This member closes one end of a slat cart that a chain draws in and out of a laser. It joins the cart's two side beams, whose inner faces are 2332 mm apart and which stand from 730 to 870 mm above the floor. At the front end, a 19 mm towing plate, 180 mm wide, is attached to the middle of its outer face at a height of 800 mm. Loaded, the cart weighs about 2.3 t, and the chain may start it at 1 m/s², so allow 2.5 kN there. Fork tines pass over the cart at 895 mm. Hot slag falls on it. With two on each cart, 120 are needed a year.

The pull acts sideways at mid-span, so the member needs width as well as height. I use box tube 80 x 140 x 5 mm in S355, standing on edge. With 140 mm it matches the side beams from 730 to 870 mm, which lets it be welded all round and leaves 25 mm under the tines.

Taken as a simple beam, 2.5 kN on 2.332 m gives 1.46 kN m across the 80 mm width, about 27 MPa. The closed section also resists the twist if the dog pulls above or below the middle. It is a plain square-sawn length of 2332 mm, so the same piece serves both ends, with or without the towing plate. It is painted after welding.

The model, in CadQuery:

```python
"""Cart end. x runs from one sawn end to the other; y = z = 0 is the tube's middle, which lies 800 mm above the floor."""

"""A sawn length along x."""

import cadquery as cq

THICK = 19.05
CHANNEL_H = 36
ROLLER_GAP = 9
ROLLER_REACH = CHANNEL_H + ROLLER_GAP  # from the seat to the channel's back
TABLE_BEAM_W = 120
TABLE_Y = 1370
CART_BEAM = (80, 140, 5)  # w across, h high, wall
w, h, wall = CART_BEAM
CART_Y = TABLE_Y - TABLE_BEAM_W / 2 - ROLLER_REACH - THICK - w / 2

CART_INNER = CART_Y - w / 2
length = 2 * CART_INNER

bore = (
    cq.Workplane("XY")
    .box(length, w - 2 * wall, h - 2 * wall, centered=(False, True, True))
    .edges("|X")
    .fillet(wall)
)
piece = (
    cq.Workplane("XY")
    .box(length, w, h, centered=(False, True, True))
    .edges("|X")
    .fillet(2 * wall)
    .cut(bore)
)

result = piece
```
